- The last gear of an open train in a construction set; it turns an axle that carries a wheel or a crank.
- Mates with an 18-tooth, module 1 gear, 8.4 mm wide, on the same mid-plane and 22 mm from axis to axis.
- The set's gears also mesh at right angles, and so must this one.
- Axle: cross section, 4.7 mm over the arms, arms 1.8 mm thick. The gear carries 0.032 N m to it at stall, at up to 284 rpm when free.
- Position on the axle is held by friction alone, and a child must be able to shift it.
- Behind it, 4.3 mm from the mid-plane, is the end ring of the axle's bearing.
- Indoor play, no grease.
- Yearly need: 100,000.

A 22 mm centre distance with an 18-tooth mate asks for 26 teeth, so the gear is 27.9 mm over its tips. The teeth are bevelled on both faces outside a 3 mm land, for meshing at right angles.

At this size a solid disc would be heavy and would sink. I take a 1.8 mm web with a rim and a hub, both 8.4 mm wide, moulded in acetal from two halves that meet in the mid-plane. Four blocks at 45 degrees stiffen the rim, each with a 1.8 mm square pocket in both faces. Between them are four 5.1 mm through-holes at 6.2 mm radius, each in its own tube. At 6.7 mm radius only about 0.3 mm would remain between a tube and the rim, which makes a delicate edge in the mould: steel that thin and 3.3 mm tall won't last at 100,000 gears a year. A radius of 6.2 mm leaves 0.75 mm of steel at the rim, and still 1.2 mm of acetal between a hole and the cross bore.

The arms of the cross carry the torque. Friction only has to hold the gear's place, so two pads 0.05 mm tight over the middle 3 mm suffice, and the bore opens from there to both faces. A new mould can miss by as much as that, and more grip would be too stiff for a child's hand, so the core pins are left steel-safe and lapped to this fit at the mould's trial.

CAD program (build123d, mm):

```python
"""Medium gear."""

from functools import cache
from math import acos, cos, pi, radians, sin, tan
from build123d import *

DRAFT = 1  # walls
RIB_DRAFT = 0.5  # the rim's outside, blocks, tubes and bores
LAND = 3  # the part of a bore that guides has no draft
LEAD_IN = 0.3
PITCH = 9
CROSS_D, CROSS_ARM, CROSS_PLAY = 4.7, 1.8, 0.1  # the axle, and its play in a cross bore
CROSS_GRIP = 0.05  # two pads in a bore's land are this much tight on the axle, and hold anywhere along it with 10 to 30 N
MODULE, BACKLASH, ADDENDUM, DEDENDUM = 1, 0.2, 0.95, 1.45
MEDIUM_TEETH = 26
GEAR_W, GEAR_LAND, WEB_T, RIM_T, HUB_D = 8.4, 3, 1.8, 1.1, 6.7
FRAME_W, FRAME_POCKET = 3.4, 1.8  # walls of 0.8 round the square pockets
MEDIUM_FRAME_R = 9
MEDIUM_HOLE_D, MEDIUM_HOLE_R, MEDIUM_TUBE_D = 5.1, 6.2, 6.8  # the mould keeps 0.75 of steel between tube and rim


def level(z, down=False):
    """The plane at height z; one that looks down keeps x and mirrors y."""
    return Plane((0, 0, z), x_dir=(1, 0, 0), z_dir=(0, 0, -1 if down else 1))


def rect(x0, x1, y0, y1, z=0, down=False, r=0):
    with BuildSketch(level(z, down)) as sketch:
        with Locations(((x0 + x1) / 2, (y0 + y1) / (-2 if down else 2))):
            RectangleRounded(abs(x1 - x0), abs(y1 - y0), r) if r else Rectangle(abs(x1 - x0), abs(y1 - y0))
    return sketch.sketch


def disc(d, x=0, y=0, z=0, down=False):
    with BuildSketch(level(z, down)) as sketch:
        with Locations((x, -y if down else y)):
            Circle(d / 2)
    return sketch.sketch


def cross(z=0, over=0, span=None):
    """Section of the set's cross axle; over makes it wider, and span is a size over the arms of its own."""
    with BuildSketch(level(z)) as sketch:
        Rectangle(2 * CROSS_D, CROSS_ARM + over)
        Rectangle(CROSS_ARM + over, 2 * CROSS_D)
        Circle((span or CROSS_D + over) / 2, mode=Mode.INTERSECT)
    return sketch.sketch


def two_sided(outline, width, taper=RIB_DRAFT):
    """The outline, raised to both sides of z = 0 with draft."""
    with BuildPart() as solid:
        extrude(outline, width / 2, taper=taper)
        mirror(about=Plane.XY)
    return solid.part


def flare(length):
    """How much wider a drafted bore gets over that length."""
    return 2 * length * tan(radians(RIB_DRAFT))


def bore_through(d, x, y, length):
    """A bore centred on z = 0, which opens from its land toward both faces."""
    lead = (length - LAND) / 2
    with BuildPart() as tool:
        extrude(disc(d, x, y), LAND / 2)
        extrude(disc(d + flare(lead), x, y, length / 2, True), lead, taper=RIB_DRAFT)
        mirror(about=Plane.XY)
    return tool.part


def cross_grips(floor, start):
    """Two pads at the ends of a cross bore's arms along X, from its floor to start, and their ramps."""
    way, r = 1 if start > floor else -1, (CROSS_D - CROSS_GRIP) / 2
    with BuildPart() as pads:
        with BuildSketch(Plane.XZ):
            with BuildLine():
                Polyline((r, floor - way), (r, start - way * 0.1), (r + 0.4, start + way * 1.5), (r + 0.4, floor - way), close=True)
            make_face()
        revolve(axis=Axis.Z)
        Box(2 * CROSS_D, CROSS_ARM + 0.6, 4 * PITCH, mode=Mode.INTERSECT)
    return pads.part


def cross_socket(floor, top, land=LAND):
    """A bore for the set's cross axle: it guides and grips at its floor, and opens toward the top."""
    way = 1 if top > floor else -1
    start, lip = floor + way * land, top - way * LEAD_IN
    over = CROSS_PLAY + flare(abs(lip - start)) + 0.01
    with BuildPart() as tool:
        loft([cross(floor, CROSS_PLAY), cross(start, CROSS_PLAY), cross(lip, over), cross(top, over + LEAD_IN, CROSS_D + over + 0.1)], ruled=True)
        add(cross_grips(floor, start), mode=Mode.SUBTRACT)
    return tool.part


def cross_bore(length):
    """A cross bore through a piece of that length, centred on z = 0."""
    with BuildPart() as tool:
        for side in (-1, 1):
            add(cross_socket(0, side * length / 2, LAND / 2))
    return tool.part


def polar(r, angle):
    return r * cos(angle), r * sin(angle)


def flank(module, teeth, tip, root, backlash, shift=0, foot=1):
    """Radius and half angle along a 20 degree involute flank, from root to tip."""
    pressure = radians(20)
    base = module * teeth / 2 * cos(pressure)
    at_base = (pi / 2 + 2 * shift * tan(pressure) - backlash / 2 / module) / teeth + tan(pressure) - pressure
    start = max(base, root + 0.05)
    points = [(r, at_base - tan(acos(base / r)) + acos(base / r)) for r in (start, (start + tip) / 2, tip)]
    return [(root, foot * points[0][1]), *points]


def rim_radius(teeth):
    return MODULE * (teeth / 2 - DEDENDUM)


def bevelled_tooth(teeth):
    """An involute tooth on +X that is bevelled down to the rim on both faces."""
    root, tip = rim_radius(teeth), MODULE * (teeth / 2 + ADDENDUM)
    full = [polar(r, half) for r, half in flank(MODULE, teeth, tip, root - 0.3, BACKLASH)]
    waist = [polar(r, 0.8 * half) for r, half in flank(MODULE, teeth, tip - 0.75, root - 0.3, BACKLASH)]
    slim = [(root - 0.3, 0.42), (root + 0.05, 0.4), (root + 0.2, 0.32), (root + 0.35, 0.16)]
    sections = [(GEAR_LAND / 2, full), (GEAR_LAND / 2 + 1.2, waist), (GEAR_W / 2 - 0.1, slim)]
    with BuildPart() as tooth:
        for z, points in [(-z, points) for z, points in sections[::-1]] + sections:
            with BuildSketch(level(z)):
                with BuildLine():
                    other = [(x, -y) for x, y in points]
                    Polyline(points[1], points[0], other[0], other[1])
                    ThreePointArc(*other[1:])
                    Line(other[3], points[3])
                    ThreePointArc(*points[:0:-1])
                make_face()
        loft(ruled=True)
    return tooth.part


def gear_blank(teeth):
    """Teeth, rim, web and hub."""
    with BuildPart() as gear:
        add(two_sided(disc(2 * rim_radius(teeth) + 0.1), GEAR_W))
        for side in (-1, 1):
            extrude(disc(2 * (rim_radius(teeth) - RIM_T), z=side * GEAR_W / 2, down=side > 0), (GEAR_W - WEB_T) / 2, taper=DRAFT, mode=Mode.SUBTRACT)
        add(two_sided(disc(HUB_D + 0.1), GEAR_W, DRAFT))
        with PolarLocations(0, teeth):
            add(bevelled_tooth(teeth))
        add(cross_bore(GEAR_W), mode=Mode.SUBTRACT)
    return gear.part


def frame_block(radius, teeth):
    with BuildPart() as block:
        extrude(rect(radius - FRAME_W / 2, rim_radius(teeth) - 0.4, -FRAME_W / 2, FRAME_W / 2), GEAR_W / 2, taper=RIB_DRAFT)
        fillet(block.edges().group_by(Axis.Z)[1].sort_by(Axis.X)[:2], 0.6)
        mirror(about=Plane.XY)
    return block.part


def frame_pockets(radius):
    with BuildPart() as pockets:
        for side in (-1, 1):
            half = FRAME_POCKET / 2
            extrude(rect(radius - half, radius + half, -half, half, side * GEAR_W / 2, side > 0), (GEAR_W - WEB_T) / 2, taper=DRAFT)
    return pockets.part


@cache
def make_medium_gear():
    with BuildPart() as gear:
        add(gear_blank(MEDIUM_TEETH))
        with PolarLocations(0, 4, 45):
            add(frame_block(MEDIUM_FRAME_R, MEDIUM_TEETH))
            add(frame_pockets(MEDIUM_FRAME_R), mode=Mode.SUBTRACT)
        for k in range(4):
            x, y = polar(MEDIUM_HOLE_R, k * pi / 2)
            add(two_sided(disc(MEDIUM_TUBE_D + 0.1, x, y), GEAR_W))
            add(bore_through(MEDIUM_HOLE_D, x, y, GEAR_W), mode=Mode.SUBTRACT)
    return gear.part


result = make_medium_gear()
```
